- Joins a round satellite receiver to the top of an upright tube on a small drone.
- The tube is 6 mm in diameter, cut square. Datum: its top end, on its axis.
- The receiver's underside is flat over a 42 mm circle and is centred on the tube. Its lowest face lies 3 mm above the datum, and it has no screw holes.
- The receiver contains a compass, so nothing magnetic may be used here.
- It weighs 32 g. In a hard landing it pushes in any direction with 1.8 N.
- For 12 aircraft a year, flown in dry weather.

With no screw holes and no steel allowed, the receiver is stuck on, and the part is printed nylon (PA12).

A disc 32 mm across gives 800 mm² to stick to and stays inside the 42 mm flat. It is 3 mm thick at the middle, as the receiver's height asks, and thins to 2 mm at the rim.

Below it, a socket takes the tube for 14 mm, more than twice its diameter, so glue holds it straight. The bore is printed at 6.2 mm with a flat floor, and has a small lead-in at the mouth. The tube's end meets the socket's floor, which sets the height without measuring.

The socket's outside is 10 mm at the mouth and widens in a cone under the disc, where a push on the receiver's rim bends it most.

The model, in CadQuery:

```python
"""Stalk head."""

import cadquery as cq

STALK_D = 6
HEAD_T = 3
HEAD_SOCKET = 14
SOCKET_PLAY = 0.2


bore = (STALK_D + SOCKET_PLAY) / 2
head = (
    cq.Workplane("XZ")
    .polyline([
        (0, 0),
        (bore, 0),
        (bore, 0.5 - HEAD_SOCKET),
        (bore + 0.4, -HEAD_SOCKET),
        (5, -HEAD_SOCKET),
        (5.5, -3),
        (9, 0),
        (16, 1),
        (16, HEAD_T),
        (0, HEAD_T),
    ])
    .close()
    .revolve(360, (0, 0, 0), (0, 1, 0))
)

result = head
```
